This is the far cheek of a leaning tower that holds a turntable with a swinging chute. Measure from the front hole of the base runner; a second runner hole lies 8 mm behind it at the same height. The turntable's lug has three pin holes at 8 mm pitch, in a row that falls forward by 3 degrees. The first is 21.0 mm forward and 51.9 mm up. A packing beam on the straight line from the datum to that hole is pinned 16 and 40 mm along it. The cheek lies in an 8 mm layer. A finger on the chute must be stopped by its outer face 16.4 mm either side of the lug's middle hole. With 10 N at the chute's lip it presses there with about 32 N. All pins suit 4.9 mm holes. One piece is needed, for indoor use.

One piece joins all the pin positions, so the tower's angles can't shift. A short foot takes the two runner holes. A column of eight holes leans 22 degrees to the lug, and a top leg follows the lug's 3 degree fall.

With only its three holes, the top leg would end 11.7 mm from the middle one, and the finger would pass it at 16.4 mm. The leg therefore runs on by 8 mm each way, to 19.7 mm. These ends stay solid, so the finger meets a flat face and not a counterbore.

The 32 N acts 8.4 mm beyond the last hole. The 270 N mm there, on about 19 mm³ of section, gives 14 MPa, well within PA12's strength.

An outline this odd, needed once, suits powder printing. It is printed flat, 7.8 mm thick, and its pin holes are reamed to 4.9 mm.

The part in build123d (millimetres):

```python
"""Far tower beam. Its top leg runs on by a solid module each way, for the stop arm to meet"""

import math
from functools import cache
from itertools import pairwise
from build123d import *

M = 8  # module: pitch of holes and studs
PLAY = 0.2  # between neighbouring elements
BEAM_W = 7.4
BEAM_T = M - PLAY
HOLE_D = 4.9  # system pin hole
GRIP_D = 4.7  # a round hole that grips the ribs of a system axle
CBORE_D, CBORE_H = 6.2, 0.8  # takes a pin's collar or lip
LEAD_IN = 0.3
HOLE_LEAD_IN = 0.5  # depth of the chamfer at a pin hole's mouth
SLEEVE_D = 6.9  # wall that the cores leave round a hole
CORE_W, CORE_DEPTH = 5.0, 1.5  # shallow, so that the powder brushes out
COLUMN_HOLES, COLUMN_LEAN, TABLE_TILT = 8, 22, 3


def polar(radius, angle, centre=(0, 0)):
    return (centre[0] + radius * math.cos(math.radians(angle)), centre[1] + radius * math.sin(math.radians(angle)))


def heading(start, end):
    return math.degrees(math.atan2(end[1] - start[1], end[0] - start[0]))


def row(count, angle=0, start=(0, 0)):
    """Centres of a straight row of holes."""
    return [polar(k * M, angle, start) for k in range(count)]


def facing_down(z):
    return Plane(origin=(0, 0, z), x_dir=(1, 0, 0), z_dir=(0, 0, -1))


def turned(profile):
    """A solid of revolution about z from (radius, z) points."""
    with BuildPart() as solid:
        with BuildSketch(Plane.XZ):
            with BuildLine():
                Polyline(*profile, close=True)
            make_face()
        revolve(axis=Axis.Z)
    return solid.part


@cache
def pin_hole(length=BEAM_T, d=HOLE_D):
    """The room of a pin hole about z = 0, counterbored and chamfered from both faces."""
    half, floor = length / 2, length / 2 - CBORE_H
    side = [(0, half), (CBORE_D / 2, half), (CBORE_D / 2, floor), (d / 2 + LEAD_IN, floor), (d / 2, floor - HOLE_LEAD_IN)]
    return turned(side + [(r, -z) for r, z in reversed(side)])


@cache
def grip_hole(length=BEAM_T):
    """The room of a hole about z = 0 that grips an axle, chamfered at both mouths."""
    side = [(0, length / 2), (GRIP_D / 2 + LEAD_IN, length / 2), (GRIP_D / 2, length / 2 - LEAD_IN)]
    return turned(side + [(r, -z) for r, z in reversed(side)])


@cache
def beam_cores():
    """The two waisted pockets between neighbouring holes, one from each face; at the face they open into the counterbores."""
    with BuildPart() as cores:
        with BuildSketch(facing_down(BEAM_T / 2)):
            Rectangle(M - HOLE_D + 2 * LEAD_IN, CORE_W)
        extrude(amount=CBORE_H)
        with BuildSketch(facing_down(BEAM_T / 2 - CBORE_H)):
            Rectangle(M / 2, CORE_W)
            with Locations((-M / 2, 0), (M / 2, 0)):
                Circle(SLEEVE_D / 2, mode=Mode.SUBTRACT)
        extrude(amount=CORE_DEPTH - CBORE_H)
        mirror(about=Plane.XY)
    return cores.part


def holes_of(legs):
    return legs[0] + [hole for leg in legs[1:] for hole in leg[1:]]


def beam_outline(*legs):
    with BuildSketch() as outline:
        for leg in legs:
            with Locations((Vector(leg[0]) + Vector(leg[-1])) / 2):
                SlotCenterToCenter(math.dist(leg[0], leg[-1]), BEAM_W, rotation=heading(leg[0], leg[-1]))
    return outline.sketch


def beam(*legs, grips=(), plain=(), thick=BEAM_T, d=HOLE_D):
    """A studless beam through rows of holes along z; grips: the holes that hold an axle; plain: places that stay solid."""
    pin_holes = [hole for hole in holes_of(legs) if hole not in (*grips, *plain)]
    cores = [Location((Vector(a) + Vector(b)) / 2, heading(a, b)) for leg in legs for a, b in pairwise(leg) if a in pin_holes and b in pin_holes]
    with BuildPart() as part:
        extrude(beam_outline(*legs), amount=thick / 2, both=True)
        with Locations(*pin_holes):
            add(pin_hole(thick, d), mode=Mode.SUBTRACT)
        for hole in grips:
            with Locations(hole):
                add(grip_hole(thick), mode=Mode.SUBTRACT)
        if cores and thick == BEAM_T:
            with Locations(*cores):
                add(beam_cores(), mode=Mode.SUBTRACT)
    return part.part


COLUMN = row(COLUMN_HOLES, 90 - COLUMN_LEAN)
TOWER_LEGS = (row(2, 0, (-M, 0)), COLUMN, row(3, -TABLE_TILT, COLUMN[-1]))
STOP_LEGS = (row(2, 180 - TABLE_TILT, COLUMN[-1]), row(2, -TABLE_TILT, TOWER_LEGS[-1][-1]))

result = beam(*TOWER_LEGS, *STOP_LEGS, plain=[leg[-1] for leg in STOP_LEGS])
```
